Please design the link from shoulder to elbow of a robot arm. Datum: the shoulder gearbox's output face, on its axis; y away from the gearbox, z toward the elbow, in mm.

- Shoulder output: Ø132, 12 M12 on Ø104, 8 mm dowel at radius 58.
- Elbow output, parallel, at y −145, z 770: Ø100, eight M10 on Ø74, dowel at radius 42.
- The neighbouring housings end at y −28 and −163; stay 3 clear. Each holds the larger part of a cable ring, radius 127 and 100; the link holds the rest, to y 14 and −121. Seven leads, up to 12 thick, enter at the shoulder, and six go on to the elbow, all under cover.
- The elbow's stop pad, Ø46, circles at radius 150, y −160 to −135. Stop it 41° either side of the link's centre line.
- A Ø40 shoulder stop at radius 200, y 13 to 49, meets the link's flanks.
- Each housing has a 4 mm gauge notch toward the front (+x), its floor at radius 140 and 109; match them. Each gearbox is greased through the link on its axis, M8. The seventh lead earths the link, M6.

Peak torques: 2,500 Nm shoulder, 1,030 Nm elbow. One machine bed takes this length. 300 yearly.

The link must be stiff, hollow for the leads, and stepped 145 mm sideways. A cored sand casting in ductile iron gives all three. Iron is over twice as stiff as aluminium, and the weight sits near the shoulder.

The beam is a closed box with 7 mm walls. At z 600, where it is about 164 × 77 mm, 2,500 Nm gives roughly 22 MPa.

Each hub has a ring chamber in front and a room behind, joined by a round-ended window for the leads. The gearbox bolts go in from the room behind, through an opening closed by a sheet cover. A thick rib feeds each bolted boss with metal as it freezes.

Both seats are cut in one setting, so the axes stay parallel. The seats centre the link; each dowel stands in a short slot and only sets the angle. Two lugs under the elbow hub meet the stop pad.

CAD program (FreeCAD, mm):

```python
"""Lower arm. The shoulder gearbox's output face, the brief's y 0, lies at y = 243 here; z is the same."""

import math
import FreeCAD as App
import Part
from FreeCAD import Vector

ARM_LENGTH = 770
X, Y, Z = Vector(1, 0, 0), Vector(0, 1, 0), Vector(0, 0, 1)
PITCH = {5: 0.8, 6: 1, 8: 1.25}  # ISO 261
TAP_DRILL = {5: 4.2, 6: 5, 8: 6.8}
CLEARANCE = {10: 11, 12: 13.5}  # ISO 273
STOCK = 3  # on the machined faces of castings
DRAFT = 1.5
PLAY = 0.04  # of a dowel across its slot, added to the slot's width
HUB_PIN = (8, 20)
SLOT_ROOM = 0.5  # a dowel that stands in a slot is free by so much toward and away from the pilot or dowel that centres the piece
GAUGE_W, GAUGE_DEEP, GAUGE_PAD = 4, 6, 7  # an axis is at zero when a 4 mm gauge key lies in the notches on both sides of its joint


def polar(r, angle):
    return r * math.cos(math.radians(angle)), r * math.sin(math.radians(angle))


def spots(at, places):
    """Points on a y face, given across it as (x, z)."""
    return [at + X * a + Z * b for a, b in places]


def circle(pcd, count, start=0):
    return [polar(pcd / 2, start + 360 * k / count) for k in range(count)]


def rod(at, way, d, length):
    return Part.makeCylinder(d / 2, length, at, way)


def outline(points, plane):
    """A wire through (u, v) points on a plane, given as its origin, u and v; a third number rounds that corner."""
    at, u, v = plane
    corners = [at + u * p[0] + v * p[1] for p in points]
    arcs, ends = [], []
    for i, here in enumerate(corners):
        radius = points[i][2] if len(points[i]) > 2 else 0
        if radius:
            a = (corners[i - 1] - here).normalize()
            b = (corners[(i + 1) % len(corners)] - here).normalize()
            half = a.getAngle(b) / 2
            reach = radius / math.tan(half)
            start, end = here + a * reach, here + b * reach
            middle = here + (a + b).normalize() * (radius * (1 / math.sin(half) - 1))
            arcs.append(Part.Arc(start, middle, end).toShape())
            ends.append((start, end))
        else:
            arcs.append(None)
            ends.append((here, here))
    edges = []
    for arc, p, q in zip(arcs, ends, ends[1:] + ends[:1]):
        if arc:
            edges.append(arc)
        if (q[0] - p[1]).Length > 1e-6:
            edges.append(Part.LineSegment(p[1], q[0]).toShape())
    return Part.Wire(edges)


def turned(profile, at=Vector(0, 0, 0), way=Y):
    """A solid of revolution through (radius, height) points."""
    return Part.Face(outline(profile, (at, X, way))).revolve(at, way, 360)


def oblong(u0, u1, v0, v1, r):
    return [(u0, v0, r), (u1, v0, r), (u1, v1, r), (u0, v1, r)]


def slab(points, plane, height):
    return Part.Face(outline(points, plane)).extrude(plane[1].cross(plane[2]) * height)


def stack(layers, ruled=True):
    """A solid through outlines, each given as (points, plane)."""
    return Part.makeLoft([outline(*layer) for layer in layers], True, ruled, False, 8)


def level(z):
    return Z * z, X, Y


def side(y):
    return Y * y, X, Z


def across(x):
    return X * x, Y, Z


def tapped(at, places, m, thread, through=0):
    """Threaded holes that enter a face that looks along y."""
    depth = through or thread + 3 * PITCH[m]
    holes = []
    for p in spots(at, places):
        holes.append(rod(p, -Y, m, thread))
        if thread < depth:
            holes.append(rod(p, -Y, TAP_DRILL[m], depth))
    return holes


def clear(at, places, m, depth):
    return [rod(p, -Y, CLEARANCE[m], depth) for p in spots(at, places)]


def slotted(at, place, pin):
    """A dowel's slot with round ends, in a face that looks against y. It points at the middle of the face, so that its dowel only clocks the piece."""
    mouth, deep = spots(at, [place])[0], pin[1] / 2 + 0.5
    along = (mouth - at).normalize()
    r = (pin[0] + PLAY) / 2
    return slab(oblong(-r - SLOT_ROOM, r + SLOT_ROOM, -r, r, r), (mouth + Y * deep, along, along.cross(Y)), deep)


def gauge_notch(face, floor, deep=GAUGE_DEEP):
    """In the edge of a round face that looks against y, toward +x; floor: the radius that the gauge key lies on."""
    return slab(oblong(-5, 5, -GAUGE_W / 2, GAUGE_W / 2, 1.5), (face + X * (floor + 5) + Y * deep, X, Z), deep)


def even(rows, count):
    """Rows at even steps of the first number, on curves through the given ones that never overshoot them."""
    steps = [b[0] - a[0] for a, b in zip(rows, rows[1:])]
    rates = [[(v - u) / h for u, v in zip(a, b)] for a, b, h in zip(rows, rows[1:], steps)]
    slopes = [rates[0], *([2 * p * q / (p + q) if p * q > 0 else 0 for p, q in zip(a, b)] for a, b in zip(rates, rates[1:])), rates[-1]]
    out = []
    for i in range(count):
        s = rows[0][0] + i * sum(steps) / (count - 1)
        k = min(sum(r[0] <= s for r in rows), len(steps)) - 1
        t, h = (s - rows[k][0]) / steps[k], steps[k]
        out.append([(1 + 2 * t) * (1 - t) ** 2 * a + t * (1 - t) ** 2 * h * p + t * t * (3 - 2 * t) * b + t * t * (t - 1) * h * q for a, b, p, q in zip(rows[k], rows[k + 1], slopes[k], slopes[k + 1])])
    return out


def beam(rows, r, wall=0, count=16):
    """A smooth upright bar with round edges through rows (z, x0, x1, y0, y1), crowned at x = 0 by the draft; with wall, the room inside it."""
    lean, layers = math.tan(math.radians(DRAFT)), []
    for z, x0, x1, y0, y1 in even(rows, count):
        x0, x1, y0, y1, edge = x0 + wall, x1 - wall, y0 + wall, y1 - wall, r - wall
        layers.append(([(0, y0), (x1, y0 + lean * x1, edge), (x1, y1 - lean * x1, edge), (0, y1), (x0, y1 + lean * x0, edge), (x0, y0 - lean * x0, edge)], level(z)))
    return stack(layers, ruled=False)


# reducers: height of the output face over the seat, then that face's diameter, bolt circle, number of bolts and their size
SHOULDER_UNIT = (64, 132, 104, 12, 12)  # cycloidal, size 100
ELBOW_UNIT = (54, 100, 74, 8, 10)  # cycloidal, size 42
BARREL_FAR = 215
BARREL_R = (126, 138)
SHOULDER_SEAT = 179
SHOULDER_CHAMBER = (139, 257, 127)  # from, to, radius: the ring in which the harness rolls
ARM_WALL, ARM_EDGE, JOINT_GAP = 7, 20, 3
ARM_ROWS = [  # along the arm, rear, front, inner, outer
    (-50, -92, 100, 262, 322),
    (30, -112, 136, 260, 336),
    (110, -88, 148, 260, 343),
    (220, -54, 150, 254, 340),
    (320, -40, 146, 240, 324),
    (420, -36, 137, 216, 299),
    (520, -42, 122, 184, 265),
    (600, -56, 108, 154, 231),
    (680, -76, 96, 128, 196),
    (776, -80, 80, 114, 166),
]
ARM_CORE_Z, ARM_CORE_TOE = 70, (84, -20)  # where the core begins; beside the carriers' bosses it runs on into both hubs, so that the wall stays even
SHOULDER_FACE, SHOULDER_WEB, SHOULDER_OUTER = SHOULDER_SEAT + SHOULDER_UNIT[0], 267, 348
ARM_BOSSES = 74, 57  # radii of the bosses that the shoulder's and the elbow's carrier are bolted to
SHOULDER_HATCH, ELBOW_HATCH = 176, 128  # hub covers
SHOULDER_HATCH_SCREWS, ELBOW_HATCH_SCREWS = circle(SHOULDER_HATCH - 16, 6), circle(ELBOW_HATCH - 16, 6)
ELBOW_FAR = 80
ELBOW_R = 108
ELBOW_SEAT = 44
ELBOW_CHAMBER = (7, 122, 100)
ELBOW_FACE, ELBOW_WEB, ELBOW_OUTER = ELBOW_SEAT + ELBOW_UNIT[0], 130, 182
SHOULDER_TIE, ELBOW_TIE, TIE_HOLE = (89, 35), (68, 328), 6  # radius and angle of the holes for the harness ties
SHOULDER_WINDOW, ELBOW_WINDOW = (15, 55), (295, 55)  # start and sweep of the harness windows, between the centres of their round ends
FEED_W, FEED_H, SHOULDER_FEED, ELBOW_FEED = 36, 26, -10, 18  # the rib through which each carrier's boss is fed as it freezes: width, height over the web, and its angle in each hub
ARM_EARTH = Vector(20, SHOULDER_WEB, 0)
STOP_R, STOP_ANGLE, STOP_LUG = 150, 32, 30  # the elbow's stop pin; each lug's face from the arm's line, and its width


def round_ended_slot(r0, r1, y0, y1, start, sweep, at):
    """A window along an arc about a y axis, with a half round on each end; angles run from x toward z."""
    def point(r, angle):
        return spots(at + Y * y0, [polar(r, angle)])[0]

    def tip(angle, way):
        return spots(point((r0 + r1) / 2, angle), [polar((r1 - r0) / 2, way)])[0]

    middle, end = start + sweep / 2, start + sweep
    arcs = [
        Part.Arc(point(r1, start), point(r1, middle), point(r1, end)),
        Part.Arc(point(r1, end), tip(end, end + 90), point(r0, end)),
        Part.Arc(point(r0, end), point(r0, middle), point(r0, start)),
        Part.Arc(point(r0, start), tip(start, start - 90), point(r1, start)),
    ]
    return Part.Face(Part.Wire([arc.toShape() for arc in arcs])).extrude(Y * (y1 - y0))


def gauge_pad(r, y0, y1):
    """On the front of a rim about the y axis."""
    return stack([(oblong(y0, y1 - inset, inset - 11, 11 - inset, 2), across(x)) for x, inset in ((r - 5, 0), (r + GAUGE_PAD, 1))])


TOP = Vector(0, 0, ARM_LENGTH)


def stop_lug(way):
    """A lug under the elbow, whose radial face meets the stop pin."""
    x0, x1 = (0, STOP_LUG) if way < 0 else (-STOP_LUG, 0)
    lug = slab(oblong(x0, x1, -STOP_R - 16, -ELBOW_R - 10, 4), side(165), 165 - ELBOW_FAR - JOINT_GAP - 5)
    return lug.rotated(Vector(0, 0, 0), Y, -way * STOP_ANGLE).translated(TOP)


def lower_arm_outside():
    low, high = BARREL_FAR + JOINT_GAP - STOCK, ELBOW_FAR + JOINT_GAP - STOCK
    shoulder = turned([(0, low), (BARREL_R[1], low), (BARREL_R[1], 296, 60), (116, SHOULDER_OUTER - 8, 24), (SHOULDER_HATCH / 2 + 3, SHOULDER_OUTER - 3), (SHOULDER_HATCH / 2 + 2, SHOULDER_OUTER + STOCK), (0, SHOULDER_OUTER + STOCK)])
    elbow = turned([(0, high), (ELBOW_R - 1, high), (ELBOW_R - 1, 146, 36), (82, ELBOW_OUTER - 7, 16), (ELBOW_HATCH / 2 + 3, ELBOW_OUTER - 3), (ELBOW_HATCH / 2 + 2, ELBOW_OUTER + STOCK), (0, ELBOW_OUTER + STOCK)], TOP)
    arm = beam(ARM_ROWS, ARM_EDGE).fuse(shoulder).fuse(elbow)
    return arm.multiFuse([stop_lug(1), stop_lug(-1), gauge_pad(BARREL_R[1], low, low + 24), gauge_pad(ELBOW_R - 1, high, high + 24).translated(TOP)])


def hub_rooms(mouth, face, boss, chamber, web, wide, outer, hatch):
    """The ring round a reducer, and the room behind the web that its bolts pass."""
    _, wall, ring = chamber
    front = [(0, mouth - STOCK), (ring, mouth - STOCK), (ring, wall, 5), (boss + 2, wall, 5), (boss, face - 2 * STOCK), (0, face - 2 * STOCK)]
    back = [(0, web + STOCK), (boss, web + STOCK), (boss + 6, web - 1), (ring - 2, web - 1, 5), (ring - 2, web + 16, 12), (wide, outer - 16, 10), (hatch / 2 - 16, outer - 16), (hatch / 2 - 16, outer + STOCK), (0, outer + STOCK)]
    return front, back


def feed_rib(face, boss, chamber, web, angle):
    """From a carrier's boss to the wall of its hub, clear of the bolts and the harness window; it fills an inner corner of the ring chamber."""
    _, wall, ring = chamber
    section = [(boss - 8, face), (boss, face), (boss + 20, wall), (ring + 3, wall), (ring + 3, web + FEED_H), (boss + 4, web + FEED_H), (boss - 6, web + STOCK), (boss - 8, web + STOCK)]
    return slab(section, level(-FEED_W / 2), FEED_W).rotated(Vector(0, 0, 0), Y, -angle)


def lower_arm_room():
    shoulder = hub_rooms(BARREL_FAR + JOINT_GAP, SHOULDER_FACE, ARM_BOSSES[0], SHOULDER_CHAMBER, SHOULDER_WEB, 110, SHOULDER_OUTER, SHOULDER_HATCH)
    elbow = hub_rooms(ELBOW_FAR + JOINT_GAP, ELBOW_FACE, ARM_BOSSES[1], ELBOW_CHAMBER, ELBOW_WEB, 78, ELBOW_OUTER, ELBOW_HATCH)
    x, toe = ARM_CORE_TOE
    room = beam(ARM_ROWS, ARM_EDGE, ARM_WALL).common(slab([(-200, ARM_CORE_Z), (x, ARM_CORE_Z), (x, toe), (200, toe), (200, ARM_LENGTH), (-200, ARM_LENGTH)], side(400), 400))
    room = room.cut(rod(Y * 200, Y, 270, SHOULDER_WEB - 200))
    room = room.cut(rod(TOP + Y * 70, Y, 211, ELBOW_WEB - 70))
    room = room.cut(rod(TOP + Y * (ELBOW_OUTER - ARM_WALL - 1), Y, ELBOW_HATCH + 8 + 2 * ARM_WALL, 40))  # the wall goes on under the face of the elbow's cover
    room = room.cut(rod(TOP, Y, ELBOW_HATCH + 8, ELBOW_OUTER))  # it leaves the boss and the cover's rim whole
    room = room.multiFuse([turned(p) for p in shoulder] + [turned(p, TOP) for p in elbow])
    room = room.cut(feed_rib(SHOULDER_FACE, ARM_BOSSES[0], SHOULDER_CHAMBER, SHOULDER_WEB, SHOULDER_FEED))
    room = room.cut(feed_rib(ELBOW_FACE, ARM_BOSSES[1], ELBOW_CHAMBER, ELBOW_WEB, ELBOW_FEED).translated(TOP))
    return room.multiFuse([
        round_ended_slot(98, 124, SHOULDER_CHAMBER[1] - 6, SHOULDER_WEB + 8, *SHOULDER_WINDOW, Vector(0, 0, 0)),  # the harness leaves each ring through a window
        round_ended_slot(76, 100.8, ELBOW_CHAMBER[1] - 7, ELBOW_WEB + 12, *ELBOW_WINDOW, TOP),
    ])


def hub_cuts(at, mouth, r, face, unit, web, outer, hatch, screws):
    _, out_d, out_pcd, out_count, out_screw = unit
    pilot, lead = out_d / 2, 0.8
    inner = [
        rod(at + Y * mouth, -Y, 2 * (r + GAUGE_PAD + 2), STOCK + 1),
        rod(at + Y * (face - STOCK), -Y, out_d + 24, STOCK + 1),
        turned([(0, 0), (pilot, 0), (pilot, STOCK - lead), (pilot + lead, STOCK), (0, STOCK)], at + Y * face, -Y),
        gauge_notch(at + Y * mouth, r + 2),
        slotted(at + Y * face, (out_d / 2 - 8, 0), HUB_PIN),
    ]
    outside = [
        rod(at + Y * outer, Y, hatch + 8, 24),
        rod(at + Y * web, Y, out_pcd + 22, STOCK + 1),
        *tapped(at + Y * outer, screws, 5, 9),
        *tapped(at + Y * web, [(0, 0)], 8, web - face + 1, through=web - face + 1),
        *clear(at + Y * web, circle(out_pcd, out_count, 180 / out_count), out_screw, web - face + 2 * STOCK),
    ]
    return inner, outside


ARM_LOW_INNER, ARM_LOW_OUTER = hub_cuts(Vector(0, 0, 0), BARREL_FAR + JOINT_GAP, BARREL_R[1], SHOULDER_FACE, SHOULDER_UNIT, SHOULDER_WEB, SHOULDER_OUTER, SHOULDER_HATCH, SHOULDER_HATCH_SCREWS)
ARM_TOP_INNER, ARM_TOP_OUTER = hub_cuts(TOP, ELBOW_FAR + JOINT_GAP, ELBOW_R - 1, ELBOW_FACE, ELBOW_UNIT, ELBOW_WEB, ELBOW_OUTER, ELBOW_HATCH, ELBOW_HATCH_SCREWS)
ARM_STUD = tapped(ARM_EARTH, [(0, 0)], 6, 13)
ARM_TIE_HOLES = [rod(spots(Vector(0, wall, z), [polar(*tie)])[0], Y, TIE_HOLE, 10) for z, (_, wall, _), tie in ((0, SHOULDER_CHAMBER, SHOULDER_TIE), (ARM_LENGTH, ELBOW_CHAMBER, ELBOW_TIE))]

arm = lower_arm_outside().cut(lower_arm_room())
arm = arm.cut([*ARM_LOW_INNER, *ARM_TOP_INNER, *ARM_LOW_OUTER, *ARM_TOP_OUTER, *ARM_STUD, *ARM_TIE_HOLES])

result = arm.removeSplitter()
Part.show(result)
```
